This sealed lower housing of an outdoor robotic mower (60,000 a year) takes 155 N from each drive wheel. From the floor under the drive axle (x rearward, z up), two 42 mm gearmotors lie across it at z 112, held by sealed flanges at y ±150 with four screws on a 45 mm square; the caster's 12 mm bushes have flanges at x 327, z 120 and 160. The cutting deck hangs through a 104 mm opening at x 148, y 42, whose rim at z 128 clamps a bellows; its frame has four screws on a 65 mm radius at z 129.5 and two 16.4 mm feet at x 212, y 16 and 68, ending at z 106, and its shield rises to z 97.5. A cover seals at z 172; a bumper on four screws at x -138, y ±30.7 and ±92, z 88 brings 190 N. The tail, by which the mower is lifted with 110 N, hangs on six screws at z 145: x 160, y ±118; x 240, y ±104; x 292, y ±40. The front wall takes four sealed 4 mm cables and the camera's M16 socket at z 118, the main board stands on five posts at z 146, a bay for an RFID reader opens downward, and the cover's battery well drains through the floor at x 153, y -29.5.

Everything hangs on this piece, so it is one moulding in PP-GF30 with 4 mm walls; its shape would need many joints in sheet metal, each to be sealed.

The floor is stepped. In front it lies at z 76, leaving 11 mm between its inside and the gearmotors. Round the deck it rises to z 100, which clears the shield at z 97.5. Ribs 14 mm high stiffen the floor, and a cradle stands under each gearmotor.

Round pads, bored out to walls of about 4 mm, meet the drive flanges, and the motor's case centres the unit in the wall. The deck's opening has a raised collar for the bellows, and two cups on the floor steady the frame's feet. The caster's post is 40 mm long, with a bush seat at each end, so side loads on the wheel become a couple.

The rim has a 3 mm deep seal groove with the screws outside it. Slides form the motor pads, the front bosses and the cable entries.

The part in FreeCAD (millimetres):

```python
"""Chassis tub."""

import math
import FreeCAD as App
import Part
from FreeCAD import Vector

WALL, DRAFT, RIB = 3, 1, 2.2
BOSS_D = 8.4
PILOT_D = 3.1
CLEAR_D = 4.4
SMALL_BOSS_D = 6.2
SMALL_PILOT_D = 2.3
COVE = WALL / 2
WHEEL_R = 112
MOTOR_Y = 150
GEARMOTOR_D = 42
SUPPORT_BOLT = 22.5
RIM_Z = 172
TUB_WALL = 4
FLANGE = 5.5
TUB_PLAN = [(-118, 98, 20), (-88, 138, 20), (48, 138, 20), (85, 108, 20), (205, 108, 30), (344, 48, 15)]
FRONT_FLOOR, MID_FLOOR, REAR_FLOOR = 76, 100, 150
TUB_PROFILE = [(370, REAR_FLOOR, 0), (252, REAR_FLOOR, 3), (243, MID_FLOOR, 6), (32, MID_FLOOR, 3), (28, FRONT_FLOOR, 6), (-140, FRONT_FLOOR, 0)]
RIM_SCREWS = [(-128, 45), (-122, 109), (-60, 148), (36, 148), (105, 118), (180, 118), (256, 97), (342, 58.5)]
RIM_PEGS, RIM_PEG_D, PEG_SLOT = [(-42, -148), (140.5, 118)], 5, 8  # they locate the cover on the tub: one in a hole, the other in a slot that points at it
GROOVE = (1, -3.5, 3)
ENTRIES = (-62, -24, 24, 62)
ENTRY_Z = 118
ENTRY_D = 12
CAMERA_ENTRY_D = 16.4
BAY_ENTRY = (-52, 0)
CROSS_RIBS = [(-72, -150, -54), (-72, 54, 150), (-44, -150, 150), (84, -97, 97), (215, -125, -15)]  # on the tub's floor: x, from y, to y
LENGTH_RIBS, CRADLES, RIB_H = (-92, -54, 54, 92), (-76, 76), 14
BAY_PLAN, BAY_Z, BAY_SCREWS = [(-98, 30, 6), (-34, 30, 6)], 98, [(-66, 40)]  # accessory bay
READER_SCREWS = [(-66, 19)]
SHELL_FEET = [(-116, 128)]
GUARD_SCREWS, GUARD_SCREW_Z, GUARD_SEAT = (30.7, 92), 88, -138
TAIL_SCREWS, TAIL_SCREW_Z = [(160, 118), (240, 104), (292, 40)], 145
DRAIN_AT, DRAIN_D, DRAIN_TOP, DRAIN_GASKET = (153, -29.5), 8.4, 110.1, (18, 7.6, 4)  # the battery well in the cover drains through the tub's floor
CASTER_X = 327
POST_D, POST_Z, POST_TOP = 30, 120, 160
BLADE_AT = (148, 42)
CHIMNEY_R, CHIMNEY_Z, FRAME_Z, FRAME_SCREW_R = 52, 128, 129.5, 65
LIFT_AT = (219, 42)
GUIDES = [(-7, 26)]
GUIDE_FOOT = (16.4, 106)
DROP_SENSOR = (306.5, 0, 174)
FRAME_EARS = (45, 135, 225, 315)
MAIN_AT = (-14, 0, 146)
MAIN_HOLES = [(-58, -76), (-58, 76), (58, -76), (58, 76), (58, 0)]
HALL_HOLES = [(0, 11)]
UP = (0, 0, 1)
DOWN = (0, 0, -1)
BACK = (1, 0, 0)


def lean(height, draft=DRAFT):
    return abs(height) * math.tan(math.radians(draft))


def polar(r, angle, at=(0, 0)):
    return at[0] + r * math.cos(math.radians(angle)), at[1] + r * math.sin(math.radians(angle))


def pairs(points):
    """Each point on the left and on the right side."""
    return [(p[0], side * p[1], *p[2:]) for p in points for side in (-1, 1)]


def whole(plan):
    return [(x, -y, r) for x, y, r in plan] + plan[::-1]


def oblong(length, width, r=0, at=(0, 0)):
    return [(at[0] + i * length / 2, at[1] + j * width / 2, r) for i, j in ((-1, -1), (1, -1), (1, 1), (-1, 1))]


def outline(corners, inset=0, z=0):
    """The closed wire through anticlockwise corners at height z, moved inward by inset."""
    spots, turns = [Vector(u, v, z) for u, v, _ in corners], []
    for k, (spot, (_, _, r)) in enumerate(zip(spots, corners)):
        come, go = (spot - spots[k - 1]).normalize(), (spots[(k + 1) % len(spots)] - spot).normalize()
        turn = math.atan2(come.cross(go).z, come.dot(go))
        inward = Vector(0, 0, 1).cross(come + go).normalize()
        corner = spot + inward * (inset / math.cos(turn / 2))
        r = r and max(r - math.copysign(1, turn) * inset, 0.4)
        run, bulge = r * math.tan(abs(turn) / 2), math.copysign(r, turn) * (1 / math.cos(turn / 2) - 1)
        turns.append((corner - come * run, corner + inward * bulge, corner + go * run))
    edges = []
    for k, (start, middle, end) in enumerate(turns):
        if (start - turns[k - 1][2]).Length > 1e-4:
            edges.append(Part.LineSegment(turns[k - 1][2], start).toShape())
        if (end - start).Length > 1e-4:
            edges.append(Part.Arc(start, middle, end).toShape())
    return Part.Wire(edges)


def tapered(corners, *levels):
    """A solid through the outline at each (height, inset)."""
    return Part.makeLoft([outline(corners, inset, z) for z, inset in levels], True, True)


def drafted(corners, z0, z1, inset=0, draft=DRAFT):
    """A prism that has the outline at z0 and narrows toward z1."""
    return tapered(corners, (z0, inset), (z1, inset + lean(z1 - z0, draft)))


def across(profile, inset=0):
    """A prism along y that has the profile in x and z."""
    shape = Part.Face(outline(profile, inset, -400)).extrude(Vector(0, 0, 800))
    return shape.rotated(Vector(0, 0, 0), Vector(1, 0, 0), 90)


def under(profile, inset=0):
    """All below a profile that runs from rear to front."""
    (x1, z1, _), (x0, z0, _) = profile[0], profile[-1]
    return across([(x0, -200, 0), (x1, -200, 0), *profile], inset)


def peg(at, way, length, d, draft=0):
    """A round from at along way, of diameter d at its start and growing with the draft."""
    if draft:
        return Part.makeCone(d / 2, d / 2 + lean(length, draft), length, Vector(*at), Vector(*way))
    return Part.makeCylinder(d / 2, length, Vector(*at), Vector(*way))


def spun(profile, at=(0, 0, 0)):
    """A profile of (r, z) turned about z."""
    wire = Part.makePolygon([Vector(r, 0, z) for r, z in profile + profile[:1]])
    return Part.Face(wire).revolve(Vector(0, 0, 0), Vector(0, 0, 1), 360).translated(Vector(*at))


def boss(end, way, length, d=BOSS_D):
    return peg(end, way, length, d, 0.6)


def pilot(end, way, depth, d=PILOT_D):
    return peg(end, way, depth, d + lean(depth, 0.5), -0.5)


def one(shape):
    """The single solid of a boolean's result."""
    return max(shape.Solids, key=lambda s: s.Volume)


def sharp_edges(shape, inside, where=lambda middle: True):
    """The inside or the outside corners of over 40 degrees; where picks among them by their middles."""
    met = {}
    for face in shape.Faces:
        for edge in face.Edges:
            met.setdefault(edge.hashCode(), []).append((face, edge))
    found = []
    for pair in met.values():
        if len(pair) != 2:
            continue
        edge = pair[0][1]
        middle = edge.valueAt((edge.FirstParameter + edge.LastParameter) / 2)
        if not where(middle):
            continue
        a, b = [face.normalAt(*face.Surface.parameter(middle)) for face, _ in pair]
        if math.degrees(a.getAngle(b)) <= 40:
            continue
        # square to the corner's bisector there is material only at an inside corner
        beside = middle + (a - b).normalize() * 0.02
        if shape.isInside(beside, 1e-6, False) == inside:
            found.append(edge)
    return found


def rounded(shape, r, where=lambda middle: True, inside=False):
    """The solid with its outside or its inside corners filleted."""
    shape = one(shape)
    return one(shape.makeFillet(r, sharp_edges(shape, inside, where)))


def level(*heights):
    """Picks the edges that lie at one of these heights."""
    return lambda middle: any(abs(middle.z - z) < 0.01 for z in heights)


def turned(shape, angle):
    return shape.rotated(Vector(0, 0, 0), Vector(0, 0, 1), angle)


def wall_lug(x, y, z0, z1, width=11):
    """A lug round the point x, y that reaches in to the tub's wall and narrows from z0 toward z1."""
    gap, points, _ = outline(whole(TUB_PLAN)).distToShape(Part.Vertex(x, y, 0))
    foot = points[0][0]
    shape = drafted([(-width / 2, -width / 2, width / 2 - 0.6), (gap + 1, -width / 2, 0), (gap + 1, width / 2, 0), (-width / 2, width / 2, width / 2 - 0.6)], z0, z1, draft=0.6)
    return turned(shape, math.degrees(math.atan2(foot.y - y, foot.x - x))).translated(Vector(x, y, 0))


def band(inner, outer, z0, z1, draft=DRAFT):
    """A strip along the tub's outline between two insets, narrowing from z0 toward z1."""
    plan, slope = whole(TUB_PLAN), lean(z1 - z0, draft)
    return one(tapered(plan, (z0, outer), (z1, outer + slope)).cut(tapered(plan, (z0, inner), (z1, inner - slope))))


def board_posts():
    return [(MAIN_AT[0] + u, MAIN_AT[1] + v, MAIN_AT[2]) for u, v in MAIN_HOLES]


def tub_form(wall):
    body = tapered(whole(TUB_PLAN), (60, wall + lean(RIM_Z - 60)), (RIM_Z, wall)).cut(under(TUB_PROFILE, -wall))
    post = peg((CASTER_X, 0, POST_Z + wall), UP, 40, POST_D - 1 - 1.4 * wall, DRAFT)
    bay = drafted(whole(BAY_PLAN), 70, BAY_Z + wall, -wall)
    towers = [peg((x, y, z - 15 + 0.85 * wall), DOWN, 70, 4.6 + 1.7 * wall, DRAFT) for x, y, z in board_posts()]
    chimney = peg((*BLADE_AT, CHIMNEY_Z + 10 * (wall == 0)), DOWN, 50, 2 * (CHIMNEY_R + wall), DRAFT)
    return one(one(one(body).fuse(post)).cut([bay, chimney] + towers))


def motor_plane(side):
    """At the gearmotor's face: z outward, y up."""
    return App.Placement(Vector(0, side * MOTOR_Y, WHEEL_R), App.Rotation(Vector(-side, 0, 0), Vector(0, 0, 1), Vector(0, side, 0), "ZXY"))


def at_motors(shapes):
    """The shapes at both gearmotors' faces."""
    return [s.transformed(motor_plane(side).toMatrix()) for s in shapes for side in (-1, 1)]


def support_bolts():
    return [(i * SUPPORT_BOLT, j * SUPPORT_BOLT) for i in (-1, 1) for j in (-1, 1)]


def front_bosses():
    return [(GUARD_SEAT, side * y, GUARD_SCREW_Z) for y in GUARD_SCREWS for side in (-1, 1)]


def front_entries():
    return [(y, ENTRY_D) for y in ENTRIES] + [(0, CAMERA_ENTRY_D)]


def frame_screws():
    return [polar(FRAME_SCREW_R, a, BLADE_AT) for a in FRAME_EARS]


def guide_spots():
    return [(LIFT_AT[0] + u, LIFT_AT[1] + v) for u, v in pairs(GUIDES)]


def tub_ribs():
    """Ribs on the floor, running up the walls, and a cradle under each gear motor."""
    strips = [oblong(RIB + 1, y1 - y0, 0, (x, (y0 + y1) / 2)) for x, y0, y1 in CROSS_RIBS] + [oblong(225, RIB + 1, 0, (-27.5, y)) for y in LENGTH_RIBS]
    room = one(tapered(whole(TUB_PLAN), (60, TUB_WALL + 10), (RIM_Z, TUB_WALL + 3)).cut(under(TUB_PROFILE, -TUB_WALL - RIB_H)))
    axle = peg((0, -MOTOR_Y, WHEEL_R), (0, 1, 0), 2 * MOTOR_Y, GEARMOTOR_D + 0.8)
    ribs = [drafted(strip, FRONT_FLOOR, RIM_Z - 8, draft=0.5).cut(room) for strip in strips] + [drafted(oblong(40, RIB + 0.6, 0, (0, y)), FRONT_FLOOR, WHEEL_R - 12, draft=0.6) for y in CRADLES]
    form = tub_form(TUB_WALL / 2)
    pieces = [s for rib in ribs for piece in rib.Solids for s in one(piece.cut(axle)).common(form).Solids]
    return pieces[0].fuse(pieces[1:]).removeSplitter().Solids


def tub_room():
    """The room in the tub, between its ribs."""
    room = rounded(tub_form(TUB_WALL), TUB_WALL / 2, lambda p: p.z < RIM_Z - 1)
    return rounded(room.cut(tub_ribs()), TUB_WALL / 4, lambda p: p.z < RIM_Z - 9)


def peg_holes():
    """The slot takes up the difference in shrinkage between tub and cover."""
    (x0, y0), (x1, y1), d = *RIM_PEGS, RIM_PEG_D + 0.4
    slot = tapered(oblong(PEG_SLOT, d, d / 2 - 0.1), (RIM_Z, 0), (RIM_Z - 4, -lean(4, 0.6)))
    return [peg((x0, y0, RIM_Z), DOWN, 4, d, 0.6), turned(slot, math.degrees(math.atan2(y1 - y0, x1 - x0))).translated(Vector(x1, y1, 0))]


pad = [peg((0, 0, 0), DOWN, 15, 57, DRAFT)] + [boss((u, v, 0), DOWN, 15) for u, v in support_bolts()]
pilot_r = GEARMOTOR_D / 2 + 0.15  # the gear motor's case centres the drive in the wall
pad_holes = [spun([(0, -19), (pilot_r, -19), (pilot_r, -14.2), (pilot_r + 1, -13.2), (24.45, -13.2), (24.7, 0), (0, 0)])] + [pilot((u, v, 0), DOWN, 13.5) for u, v in support_bolts()]
inside, foot_r = MID_FLOOR + TUB_WALL, GUIDE_FOOT[0] / 2 + 0.25
guide_cups = [spun([(foot_r, inside - 1), (foot_r + 3, inside - 1), (foot_r + 2.8, inside + 8), (foot_r + 0.9, inside + 8), (foot_r + 0.1, inside + 7)], (x, y, 0)) for x, y in guide_spots()]
hangers = [(x, y, TAIL_SCREW_Z) for x, y in pairs(TAIL_SCREWS)]
sensor_posts = [(DROP_SENSOR[0] + u, v, DROP_SENSOR[2]) for u, v in pairs(HALL_HOLES)]
reader_posts = [(x, y, BAY_Z - 7) for x, y in pairs(READER_SCREWS)]

tub = rounded(tub_form(0).fuse(band(TUB_WALL - 1, -FLANGE, RIM_Z, RIM_Z - 5.5)), COVE, level(BAY_Z, RIM_Z - 5.5), inside=True)
tub = tub.fuse([wall_lug(x, y, RIM_Z, RIM_Z - 4) for x, y in pairs(RIM_SCREWS + SHELL_FEET + TAIL_SCREWS[:2])] + [wall_lug(x, y, RIM_Z, RIM_Z - 4, PEG_SLOT + 5) for x, y in RIM_PEGS])
tub = tub.fuse(at_motors(pad) + [boss(at, BACK, 24) for at in front_bosses()])
tub = tub.fuse([boss(at, UP, RIM_Z - TAIL_SCREW_Z - 1 if abs(at[1]) > 100 else 7) for at in hangers] + [boss(at, UP, 8, SMALL_BOSS_D) for at in reader_posts])
tub = tub.removeSplitter()
tub = tub.cut(tub_room())
tub = tub.fuse([turned(drafted(oblong(9, 3, 0, (FRAME_SCREW_R - 6.5, 0)), MID_FLOOR + 1, CHIMNEY_Z - 1, draft=0.6), a).translated(Vector(*BLADE_AT, 0)) for a in FRAME_EARS])
tub = tub.fuse([boss(at, DOWN, 14) for at in board_posts()] + [boss((x, y, FRAME_Z), DOWN, FRAME_Z - MID_FLOOR - 1) for x, y in frame_screws()])
tub = tub.fuse([boss((x, y, FRONT_FLOOR + 16), DOWN, 15) for x, y in pairs(BAY_SCREWS)] + [boss((x, y, z + 16), DOWN, 10) for x, y, z in hangers[4:]])
tub = tub.fuse([boss(at, DOWN, DROP_SENSOR[2] - REAR_FLOOR - 1, SMALL_BOSS_D) for at in sensor_posts] + [peg((CASTER_X, 0, POST_TOP), DOWN, POST_TOP - POST_Z - 1, 17.4, 0.5)])
tub = tub.fuse(guide_cups + [peg((*DRAIN_AT, DRAIN_TOP), DOWN, DRAIN_TOP - inside + 1, DRAIN_GASKET[0], DRAFT)])
tub = tub.cut([peg((*DRAIN_AT, DRAIN_TOP), DOWN, DRAIN_TOP - MID_FLOOR, DRAIN_D, DRAFT), *peg_holes()])
tub = tub.cut([band(GROOVE[0], GROOVE[1], RIM_Z, RIM_Z - GROOVE[2])] + at_motors(pad_holes))
tub = tub.cut([peg((x, y, RIM_Z), DOWN, 4, CLEAR_D, 0.6) for x, y in pairs(RIM_SCREWS + SHELL_FEET)] + [pilot(at, BACK, 21.5) for at in front_bosses()])
tub = tub.cut([pilot(at, UP, 24.5 if abs(at[1]) > 100 else 13.5) for at in hangers] + [pilot((x, y, FRONT_FLOOR), UP, 13.5) for x, y in pairs(BAY_SCREWS)])
tub = tub.cut([pilot(at, DOWN, 12.5) for at in board_posts()] + [pilot((x, y, FRAME_Z), DOWN, FRAME_Z - MID_FLOOR - TUB_WALL) for x, y in frame_screws()])
tub = tub.cut([pilot(at, DOWN, DROP_SENSOR[2] - REAR_FLOOR - TUB_WALL - 1, SMALL_PILOT_D) for at in sensor_posts] + [pilot(at, UP, 8.6, SMALL_PILOT_D) for at in reader_posts])
tub = tub.cut([peg((TUB_PLAN[0][0], y, ENTRY_Z), BACK, TUB_WALL + 2, d) for y, d in front_entries()] + [peg((*BAY_ENTRY, BAY_Z), UP, TUB_WALL, ENTRY_D)])
middle, seat = (POST_Z + POST_TOP) / 2, 5.96
tub = tub.cut(spun([(0, POST_Z), (seat, POST_Z), (seat, POST_Z + 9), (5.6, POST_Z + 10), (5.4, middle), (5.6, POST_TOP - 10), (seat, POST_TOP - 9), (seat, POST_TOP), (0, POST_TOP)], (CASTER_X, 0, 0)))  # seats of the flanged bushes

result = one(tub)
Part.show(result)
```
